A safety chain on a crane hangs from a U-shaped loop of 8 mm steel rod. The loop stands out from the vertical face of a square tube, with its two rods 50 mm apart, one above the other, and the rod's centre line at the bend 57 mm from the face. Someone may tug the chain sideways with 300 N. This part backs up the loop where it meets the tube, whose flat is 100 mm wide with the loop at its middle. It is welded and stays outdoors at times; 1,000 are needed each year.

Welded to the tube only at its ends, the loop would bend right at the welds: 300 x 57 / 2 on each rod, or 170 N/mm2. A pad 10 mm thick beside the rods gives each a weld along its side and shortens the lever to 47 mm. The stress falls to 140 N/mm2.

The pad is 58 mm high, exactly over both rods, so one straight edge serves the pair. It is 36 mm wide and ends 40 mm from the tube's middle, still on the flat. The corners have a 4 mm radius.

It is laser cut from S355 plate.

The part in FreeCAD (millimetres):

```python
"""Lug pad, drawn lying flat: X runs across the tube, Y up it and Z out from its face.

The origin is at the middle of the pad's back, 22 mm to the side of the tube's middle.
"""

import FreeCAD as App
import Part
from FreeCAD import Vector

THICK = 10
LUG_W = 36
LUG_WIRE = 8
LUG_R = 25

length = 2 * LUG_R + LUG_WIRE

pad = Part.makeBox(LUG_W, length, THICK, Vector(-LUG_W / 2, -length / 2, 0))
corners = [
    e for e in pad.Edges
    if abs(e.BoundBox.ZLength - THICK) < 1e-3
]
pad = pad.makeFillet(LUG_WIRE / 2, corners)

result = pad
Part.show(result)
```
